- The rear frame of a robot's cargo box: it surrounds the door, carries its seal and lights, and ends the skin.
- Datum: box floor, middle; x right, z up, y forward from the box's front.
- Skin ahead of it: 434 wide, 392 high, top corners of radius 35, ending with foam tape at y = −542.
- Floor flange: rear face at y = −605, M4 nuts at x = ±104, z = 22. A ceiling flange lies in the same plane, at x ±170, z 358 to 381; the frame is bonded to it.
- Door: x ±178, z 42 to 353, inner face at y = −610. It turns 90° outward about y = −603, z = 52, and its lower edge sweeps inward down to z = 34.
- A door gasket, 2 thick when squeezed, needs a flat seat at x 172 to 180 and z 346 to 355.
- A sponge seal under the door hangs down to z = 30. It must wipe over the opening's lower edge, to keep rain and fingers out of the gap there.
- Light band: x 181 to 213, up to z = 388; its lead passes at x = −197, z = 230.
- Range sensors: pairs of 11 mm eyes, 30 apart, about x = ±172, z = 21.
- Sun and rain; 50 a year.

This is a shallow tray with a large hole, so it is vacuum-formed in 3 mm ASA and routed. The plug is cheap enough for 50 a year.

The rear face lies at y = −608: 3 mm of skin on the flanges, and 2 mm left for the squeezed gasket. The walls reach 66 forward to the seam and are drafted by 1.2°. The rear edge has a radius of 6.

The opening is 344 wide and ends at z = 346, which leaves the gasket its seat. Below z = 56 it widens to 361, so that the door's lower corners can swing in with 2.5 each side. Its sill is at z = 32, just under their sweep, and the seal under the door overlaps it by up to 2.

The frame is about 45 wide at sides and top. The gasket lies wholly on its flat, but the flat ends at x = 209.7 and z = 384.7, so the light band overhangs the rounded edge by 3.3, over a gap that grows to 1 mm. The band's adhesive must fill that gap, to keep rain out from behind it. Sensor eyes get 11.5 holes, the screws 5, the lead 7. The underside stays open.

The part in CadQuery (millimetres):

```python
"""Bezel."""

import cadquery as cq

DOOR_HINGE = (-603, 52)
SKIN, DRAFT = 3, 1.2  # formed sheet
BOX_X = 217
BOX_H = 392
BOX_R = 35
BOX_REAR = -608
BEZEL_SEAM = -542
BEZEL_R = 6
OPENING_X = 172
OPENING_TOP = 346
SILL = 32
DOOR_X = 178
BAND_LEAD = (-197, 230)
SIDE_LOW_SCREWS = [(-526, 22), (-46, 22)]
END_SCREW_X = 104
SONAR_X, SONAR_Z, SONAR_PITCH, SONAR_D = 172, 21, 30, 11
SIDES = (1, -1)


def end(y):
    """Workplane with x and z as its axes; it faces -y."""
    return cq.Workplane("XZ", origin=(0, y, 0))


def outline(*points):
    """A sketch through corners (u, v) or (u, v, radius)."""
    corners = [p[:2] for p in points]
    face = cq.Sketch().polygon(corners + corners[:1])
    for u, v, radius in (p for p in points if len(p) == 3):
        corner = cq.selectors.NearestToPointSelector((u, v, 0))
        face = face.reset().vertices(corner).fillet(radius)
    return face.reset()


def mirrored(*half):
    """A sketch that is symmetric about u = 0, from the corners of its right half."""
    return outline(*half, *[(-p[0], *p[1:]) for p in reversed(half)])


def box_section(inset, low):
    return mirrored((BOX_X - inset, low), (BOX_X - inset, BOX_H - inset, BOX_R - inset))


def bezel_body(wall, more):
    return (
        end(BEZEL_SEAM)
        .placeSketch(box_section(wall, -more))
        .extrude(BEZEL_SEAM - BOX_REAR - wall, taper=DRAFT)
        .faces("<Y")
        .edges("not <Z")
        .fillet(BEZEL_R - wall)
    )


def door_opening():
    step = DOOR_HINGE[1] + 4
    return mirrored((DOOR_X + 2.5, SILL, 3.5), (DOOR_X + 2.5, step, 3.5), (OPENING_X, step), (OPENING_X, OPENING_TOP, 6))


def sonar_holes():
    return [(s * SONAR_X + t * SONAR_PITCH / 2, SONAR_Z) for s in SIDES for t in SIDES]


below = cq.Workplane("XY").rect(3 * BOX_X, -3 * BOX_REAR).extrude(-20)

result = (
    bezel_body(0, 5)
    .cut(bezel_body(SKIN, 8))
    .cut(below)
    .copyWorkplane(end(BOX_REAR))
    .placeSketch(door_opening())
    .cutBlind(-SKIN)
    .copyWorkplane(end(BOX_REAR))
    .pushPoints(sonar_holes())
    .circle((SONAR_D + 0.5) / 2)
    .cutBlind(-SKIN)
    .copyWorkplane(end(BOX_REAR))
    .pushPoints([(s * END_SCREW_X, SIDE_LOW_SCREWS[0][1]) for s in SIDES])
    .circle(5 / 2)
    .cutBlind(-SKIN)
    .copyWorkplane(end(BOX_REAR))
    .pushPoints([BAND_LEAD])
    .circle(7 / 2)
    .cutBlind(-SKIN)
)
```
